The hood over a washing brush is thin folded sheet, 1.2 mm of 5052, and needs a stiff end that also ties it to the head's end plate. Both ends of two hoods make 800 pieces a year.

Take the brush's axis as datum, with y outward and z up. The hood's outer face runs through 108/−3, 94/45, 58/91, −59/91 and −72/47, then straight down. The brush is 130 mm across and turns through the plane of your part when its bristles spread. The end plate, 8 mm thick, lies against the part's outer side; it has 5.5 holes at −59/−3 and −59/31, with screws put in from outside and no room for a spanner inside.

Somebody may lean on the hood with 100 N, above y 42, right at its end. Spray everywhere.

I make a flat arch that fills the hood's section: 3 mm 5052, laser-cut 0.1 mm short of the sheet's inner face and welded to it. Over the brush, a 72 mm radius leaves the bristles 7 mm.

Behind the brush the arch runs down into a leg about 23 mm wide, against the end plate. The screws' place brings its inner edge to 48 mm from the axis, so bristles that spread this far bend past it. Press-in M5 nuts in the leg take the two screws, so nobody needs a spanner under the hood.

The leg is the weakest place. The hand's 100 N acts 101 mm from the screws' line, 10.1 N m. Past a nut's hole the leg's section modulus is about 250 mm³, so it sees 40 MPa, which 5052 bears even beside a weld.

Two windows in the upper corners take out metal and leave about 7 mm round them at the narrowest. The rib is coated together with the hood.

The part in CadQuery (millimetres):

```python
"""Hood rib. The brush's axis is z; x points outward and y up (the brief's y and z)."""

import cadquery as cq

CLINCH_HOLE = {4: 5.4, 5: 6.4}
PROFILE_W = 30
BEAM_Y = -87
BEAM_BACK = BEAM_Y + PROFILE_W / 2
HOOD_T = 1.2
HOOD_TOP = 91
HOOD_LINE = [(108, -3), (94, 45), (58, HOOD_TOP), (-59, HOOD_TOP), (BEAM_BACK, 47), (BEAM_BACK, 7)]
HOOD_RIB_T, HOOD_RIB_R, RIB_LEG, RIB_SCREWS = 3, 72, (-48, -12), [(-59, -3), (-59, 31)]  # the corner of the leg that is screwed to the end plate


def outline(points):
    return cq.Workplane("XY").polyline(points).close().extrude(HOOD_RIB_T)


def beside(points, t):
    """The line that runs t to the left of a bent line."""
    ways = [(cq.Vector(b) - cq.Vector(a)).normalized() for a, b in zip(points, points[1:])]
    left = [cq.Vector(-w.y, w.x) for w in ways]
    return [cq.Vector(p) + (a + b) * (t / (1 + a.dot(b))) for p, a, b in zip(points, [left[0], *left], [*left, left[-1]])]


inside = beside(HOOD_LINE, HOOD_T + 0.1)[:5]
back, (front, low) = inside[4].x, RIB_LEG

opening = (
    cq.Workplane("XY")
    .circle(HOOD_RIB_R)
    .extrude(HOOD_RIB_T)
    .cut(
        cq.Workplane("XY", origin=(front - HOOD_RIB_R, 0, 0))
        .box(HOOD_RIB_R, 2 * HOOD_RIB_R, HOOD_RIB_T, centered=(False, True, False))
    )
)

rib = (
    outline([(p.x, p.y) for p in inside] + [(back, low), (0, low), (0, inside[0].y)])
    .edges("|Z")
    .filter(lambda e: e.Center().y > 40)
    .fillet(2)
    .cut(opening)
    .cut(outline([(84, 41), (53, 81), (20, 81), (56, 60)]).edges("|Z").fillet(2))
    .cut(outline([(-53, 82), (-59, 58), (-40, 71), (-20, 82)]).edges("|Z").fillet(2))
    .faces(">Z")
    .workplane(origin=(0, 0, 0))
    .pushPoints(RIB_SCREWS)
    .hole(CLINCH_HOLE[5])
)

result = rib
```
